Inside one half of a solar connector, this part takes 40 A from a mating pin to the cable. Measure backwards from the housing lip on which its front end stops.
- Pin: 4.0 mm, point rounded R0.8, reaching 6.0 mm in.
- A separate spring band makes the touch. It is 8.0 mm long, needs a 4.6 mm round bore, and must not come out with the pin.
- Housing bore: 5.4 mm at the lip, widening to 5.8 at 21.5 mm.
- Retaining clip: four spring tongues with their tips at 21.5 mm and 4.7 mm between opposite tips, inside a 5.6 mm square. The contact is pushed in from behind at any angle.
- Conductor: 6 mm² tinned strands, 3.2 mm loose, stripped 7.5 mm. The cable seal starts at 38.7 mm.
- Up to 85 °C air. 800,000 a year.

The band does the springing, so this part can be soft, pure copper, which conducts and crimps best. At 800,000 a year I cold-head it: both hollows are struck and the barrel has no seam. Heading cannot form the groove behind the front bore, so that is turned in afterwards. Heading also hardens copper, so the part is annealed to make it soft again for the crimp and the rolled rim. It is then tinned.

The front bore is 4.6 mm and 8.7 deep. Once the band is in, the last 0.6 mm is rolled down to 4.15, which traps the band and still passes the pin. The wall round the band is 0.35 mm, or 5.4 mm² of copper; that is the tightest section for 40 A, but only for the band's length.

The body is 5.3 mm. A groove 4.5 across runs all round, with its front shoulder at 21.2 mm, so the tongues catch at any angle with 0.3 mm of play. At the back, a 3.5 mm barrel with a bell mouth takes the strands and is crimped to a 4.5 mm hexagon over 5 mm.

CAD program (OpenSCAD, mm):

```openscad
// Socket contact. Its rim is rolled in over the contact band.
// z runs forwards, towards the mating pin; the housing lip, from which the brief measures backwards, is at z = 32.2 (SOCKET_TIP).

$fn = 96;
eps = 0.01;

LEAD_IN = 0.4;
PLAY = 0.1;
CRIMPED_D = 2.5;  // every crimp takes 17% off the copper's section
MALE_L = 13;
NOSE_L = 22.5;
NOSE_TIP = MALE_L + NOSE_L;
LIP_L = 3.3;
CONTACT_D = 5.3;
BARREL_BORE = 3.5;
BARREL_FROM = -1.5;
BARREL_TO = 6;
CRIMP_FROM = -0.2;
CRIMP_TO = 4.8;
CRIMP_RAMP = 0.6;
CRIMP_AF = sqrt(PI * (pow(CONTACT_D, 2) - pow(BARREL_BORE, 2) + pow(CRIMPED_D, 2)) / sqrt(12));  // the hexagon that barrel and strands fill
CATCH_D = 4.5;
CATCH_FROM = 8.4;
CATCH_TO = 11;
SOCKET_BORE = 4.6;
SOCKET_DEPTH = 8.7;
RIM_BORE = 4.15;
RIM_L = 0.6;
BELL_MOUTH = [[BARREL_BORE + 2 * LEAD_IN, BARREL_FROM], [BARREL_BORE, BARREL_FROM + LEAD_IN]];
CATCH = [[CONTACT_D, CATCH_FROM], [CATCH_D, CATCH_FROM], [CATCH_D, CATCH_TO], [CONTACT_D, CATCH_TO]];
SOCKET_TIP = NOSE_TIP - LIP_L;
SOCKET_FLOOR = SOCKET_TIP - SOCKET_DEPTH;

// Revolves an outline about z; a point is [diameter, z].
module turned(points) {
    rotate_extrude()
        polygon([for (p = points) [p[0] / 2, p[1]]]);
}

// The outline of a bore or conductor of that diameter, through a contact's crimp.
function crimped(d) = [
    [d, CRIMP_FROM - CRIMP_RAMP], [CRIMPED_D, CRIMP_FROM],
    [CRIMPED_D, CRIMP_TO], [d, CRIMP_TO + CRIMP_RAMP]
];

// A contact with that front outline, and its barrel as crimped to a hexagon.
module contact(front) {
    waist = CRIMP_AF - PLAY;
    difference() {
        union() {
            turned(concat(
                [[0, BARREL_FROM], [CONTACT_D, BARREL_FROM], [CONTACT_D, CRIMP_FROM - CRIMP_RAMP],
                 [waist, CRIMP_FROM], [waist, CRIMP_TO], [CONTACT_D, CRIMP_TO + CRIMP_RAMP]],
                CATCH, front));
            translate([0, 0, BARREL_FROM])
                cylinder(r = CRIMP_AF / 2 / cos(30), h = BARREL_TO - BARREL_FROM, $fn = 6);
        }
        turned(concat(
            [[0, BARREL_FROM - eps], [BELL_MOUTH[0][0], BARREL_FROM - eps]],
            BELL_MOUTH, crimped(BARREL_BORE),
            [[BARREL_BORE, BARREL_TO], [0, BARREL_TO]]));
    }
}

rim = SOCKET_TIP - RIM_L;

contact([[CONTACT_D, rim], [RIM_BORE + CONTACT_D - SOCKET_BORE, SOCKET_TIP], [RIM_BORE, SOCKET_TIP],
         [SOCKET_BORE, rim], [SOCKET_BORE, SOCKET_FLOOR], [0, SOCKET_FLOOR]]);
```
